One small shelf does two jobs inside a steam steriliser. Six of them, on the wall of the chamber, hold up a sieve plate with the baskets on it. Two more in each of the two baskets hold the folded carrying bail. Radii are from the chamber's axis.

- Chamber bore 350 mm; basket bore 328.4 mm. The same piece must suit both.
- The sieve plate is 344 mm across. The lower basket stands on it on a hoop of 4 mm wire, 319 mm in diameter.
- Plate, baskets, load and inner lid weigh up to 220 N together. On an uneven seat, three shelves may carry it all.
- The bail, a 3 mm strap, lies about 160 mm from the axis.
- Bottles in the basket reach out to 129 mm; keep outside 135 mm.
- Steam at 134 °C and boiling water, in contact with the load: no rust.
- 20,000 a year.

The simplest shelf is an angle: 2 mm stainless 304, 20 mm wide, with two legs of 18 mm. At 20,000 a year it is blanked from strip and bent in a press.

In the chamber the upper leg reaches in to radius 156.7 mm. The basket's hoop has its inner edge at 157.5 mm, so the load comes down over the shelves and hardly bends the sieve plate. In the basket the leg ends at 146 mm, under the bail and well clear of the bottles.

If three shelves carry everything, each takes 73 N. At the leg's tip, 16 mm from the upright, that gives 73 x 16 / (20 x 2² / 6) = 88 MPa, about 60% of 304's yield, which falls to some 145 MPa at 134 °C. It holds.

The back is flat. Against either bore it touches along its two edges, with a gap of 0.3 mm in the middle, so one piece fits both curves and is welded at those edges. Both legs are equal, so it can't go into the welding jig the wrong way round.

Left square, the legs' four free corners would be sharp, and in the basket the upper leg's two stand out 18 mm from the wall, where hands load the bottles. So they are rounded to 3 mm in the blanking die, all four alike to keep the legs equal, and the burrs are tumbled off.

The part in CadQuery (millimetres):

```python
"""Plate rest: its back is on x = 0 and its top on z = 0; the chamber's axis lies toward -x."""

import cadquery as cq

PLATE = 2
REST_W = 20
REST_LEG = 18
CORNER_R = 3  # the legs' free corners, which hands meet in the basket

# The section of a sheet, bent at an inner radius of one thickness
result = (
    cq.Workplane("XZ")
    .polyline([
        (-REST_LEG, 0),
        (0, 0),
        (0, -REST_LEG),
        (-PLATE, -REST_LEG),
        (-PLATE, -PLATE),
        (-REST_LEG, -PLATE),
    ])
    .close()
    .extrude(REST_W / 2, both=True)
    .edges("|Y")
    .edges(cq.selectors.NearestToPointSelector((0, 0, 0)))
    .fillet(2 * PLATE)
    .edges("|Y")
    .edges(cq.selectors.NearestToPointSelector((-PLATE, 0, -PLATE)))
    .fillet(PLATE)
    .edges("(|Z and <X) or (|X and <Z)")
    .fillet(CORNER_R)
)
```
